The key of a clockwork bird turns this shaft, which winds the mainspring. Distances are along its axis from the middle of the movement, positive toward the key.

- Plates 0.5 mm thick, inner faces at ±6. Holes: 3.5 mm on the key side, 2.1 mm on the other.
- Mainspring: strip 6 × 0.15 mm, from −0.2 to 5.8, with a hooking tongue 1.6 mm wide at its inner end.
- A guard's floor, from −0.7 to −0.3, has a 4.4 mm hole.
- The main wheel, 0.8 mm thick with a 3.46 mm bore, runs free from −2.2 to −1.4.
- Behind it a ratchet plate (0.2 mm, hole 2.68 mm square) must turn with the shaft. A collet (1 mm, hole 2.54 mm square) presses on to hold it.
- The key's socket is 2.55 mm square and seats at 13. The bird's skin is at about 17.5, and the shaft must not stand out of it.
- Torque 40 N mm; 20,000 a year.

Everything here is a step or a square on one axis, which suits heading from C10C wire. The squares are formed, and only the spring's hole is drilled.

- **Spring core:** 4.2 mm, 28 times the strip's thickness, and it still passes the guard's 4.4 mm hole. A 2 mm cross hole at 2.8, the middle of the strip, takes the tongue.
- **Main wheel:** it runs on 3.4 mm, between a 5 mm collar and the ratchet plate, with 0.07 mm end play in all.
- **Ratchet square:** 2.6 mm across and 1.7 mm long, enough for plate and collet. The collet grips it by 0.06 mm.
- **Key square:** 2.4 mm, from 13 to 17, so it ends just under the skin. Its tip is chamfered 0.7 mm to find the socket. Torsion is 40/(0.208 × 2.4³) = 14 MPa.
- **Bearings:** 3.4 mm on the key side and 2.0 mm on the other. Shoulders at ±5.85 leave 0.15 mm at each plate.

The model, in CadQuery:

```python
"""Arbor."""

import cadquery as cq

FLOAT = 0.1  # running play
END_FLOAT = 0.15  # between each end shoulder and its plate
SEAT = 0.02  # between faces that lie on each other
LEAD = 0.3
PLATE, INSIDE = 0.5, 6  # thickness, and the inner faces from the middle
OUTSIDE, SHOULDER = INSIDE + PLATE, INSIDE - END_FLOAT
MAIN_WHEEL = 0.8
CAGE_SHEET = 0.4
CAGE_Y = -0.7
PIVOT_END = OUTSIDE + 0.5
MAIN_WHEEL_Y = -1.4
ARBOR_D, ARBOR_CORE, ARBOR_COLLAR, ARBOR_TAIL, ARBOR_PIVOT, ARBOR_END, ARBOR_POINT = 3.4, 4.2, 5, 2.5, 2, 17, 0.7
KEY_SQUARE = 2.4
KEY_GRIP = 4
RATCHET_SQUARE = 2.6
SQUARE_LENGTH = 1.7
HOOK_HOLE = 2
SPRING_WIDTH = 6
SPRING_Y = CAGE_Y + CAGE_SHEET + FLOAT
RATCHET_GAP = 0.05

RATCHET_Y = MAIN_WHEEL_Y - MAIN_WHEEL - RATCHET_GAP
SQUARE_Y = RATCHET_Y - SQUARE_LENGTH

# Half the section of the shaft, as corners (radius, z).
outline = [
    (0, -PIVOT_END),
    (ARBOR_PIVOT / 2 - LEAD, -PIVOT_END),
    (ARBOR_PIVOT / 2, -PIVOT_END + LEAD),
    (ARBOR_PIVOT / 2, -SHOULDER),
    (ARBOR_TAIL / 2, -SHOULDER),
    (ARBOR_TAIL / 2, SQUARE_Y),
    (ARBOR_D / 2 - LEAD, SQUARE_Y),
    (ARBOR_D / 2, SQUARE_Y + LEAD),
    (ARBOR_D / 2, MAIN_WHEEL_Y + SEAT),
    (ARBOR_COLLAR / 2, MAIN_WHEEL_Y + SEAT),
    (ARBOR_COLLAR / 2, CAGE_Y - FLOAT),
    (ARBOR_CORE / 2, CAGE_Y - FLOAT),
    (ARBOR_CORE / 2, SHOULDER),
    (ARBOR_D / 2, SHOULDER),
    (ARBOR_D / 2, ARBOR_END - ARBOR_POINT),
    (ARBOR_D / 2 - ARBOR_POINT, ARBOR_END),
    (0, ARBOR_END),
]
arbor = cq.Workplane("XZ").polyline(outline).close().revolve(360, (0, 0), (0, 1))

# The two squares (across flats, start, end), for the key and for the ratchet plate with its collet.
# The main wheel runs between the collar and the ratchet plate.
squares = [(KEY_SQUARE, ARBOR_END - KEY_GRIP, ARBOR_END), (RATCHET_SQUARE, SQUARE_Y, RATCHET_Y)]
for square, start, end in squares:
    arbor = arbor.cut(
        cq.Workplane("XY", origin=(0, 0, start)).circle(ARBOR_D).rect(square, square).extrude(end - start)
    )

arbor = arbor.cut(
    cq.Workplane("YZ", origin=(0, 0, SPRING_Y + SPRING_WIDTH / 2))
    .circle(HOOK_HOLE / 2)
    .extrude(ARBOR_CORE, both=True)
)

result = arbor
```
